Wet coal packs into the corner where the valve box stands on top of the robot's forearm, and the wrist rams it tight when it folds back. Fill that corner with something that can be taken off.

Measure from the valve box's wall toward the wrist, which swings past at 48.5 mm and, from 50 mm above the floor upward, hangs over the corner. The forearm's end plate begins at 47.5 mm and stands 4 mm above the floor. The floor is the forearm's 6 mm top sheet, with two M5 threads through it at 31.5 mm, 20 mm to each side of the middle. Two countersunk screws in the same sheet must stay reachable; keep within 95 mm of the middle on either side. The valve box must still lift straight off.

The part carries nothing but knocks. It is hosed down daily. Ten are needed a year.

A plain solid block suits this job, but as drawn it is too low. It is milled from 6061-T6 plate and dark anodised, and weighs about 0.3 kg. Hollowing it would save little and would make a pocket for dust.

The block is 38 mm long. It stands 2.5 mm from the valve box, which can still be lifted past it, and ends at 40.5 mm, 7 mm short of the end plate and 8 mm clear of the wrist. That leaves only these narrow gaps beside it for coal to pack into. It is 140 mm wide, so the sheet's countersunk screws stay free, and its upright corners have a 4 mm radius.

The height is 22 mm. Two M5 screws go through it in counterbores 6 mm deep, which leaves 16 mm under their heads. A screw of 22 mm would reach exactly through the 6 mm sheet, but ISO 4762 has no such length. Use M5x25: its end stands 3 mm out below the sheet, where the forearm is hollow. The top has seven shallow grooves, 7 mm wide and 2 mm deep, open toward the valve box.

At this height the block does not fill the corner. The wrist hangs over it from 50 mm up, so 28 mm stays open above the block, and coal can still be rammed tight there. The block must be made 42 mm high, which leaves 8 mm under the wrist. Counterbores 26 mm deep then keep 16 mm under the heads, so the same screws fit, and the weight rises to about 0.6 kg.

The model, in CadQuery:

```python
"""Conduit cover. The ribbed block between the forearm's valve box and its end plate.
x runs toward the wrist from the block's middle, which lies 21.5 mm from the valve box's wall; z = 0 on the forearm's top sheet."""

import cadquery as cq

CLEAR = {3: 3.4, 4: 4.5, 5: 5.5, 6: 6.6, 8: 9, 10: 11, 12: 13.5, 16: 17.5, 20: 22}
SINK = {4: 8, 5: 10, 6: 11, 8: 15, 10: 18, 12: 20, 16: 26, 20: 33}
CONDUIT = (38, 140, 22)
CONDUIT_SCREWS = ((10, -20), (10, 20))

length, width, height = CONDUIT
cover = (
    cq.Workplane("XY")
    .box(length, width, height, centered=(True, True, False))
    .edges("|Z")
    .fillet(4)
)

groove = (
    cq.Workplane("XY", origin=(-(length + 2) / 2, 0, height - 2))
    .rect(length - 2, 7)
    .extrude(2)
    .edges("|Z")
    .fillet(3.4)
)
for y in range(-48, 49, 16):
    cover = cover.cut(groove.translate((0, y, 0)))

cover = (
    cover.faces(">Z")
    .workplane(origin=(0, 0, height))
    .pushPoints(CONDUIT_SCREWS)
    .cboreHole(CLEAR[5], SINK[5], 6)
)

result = cover
```
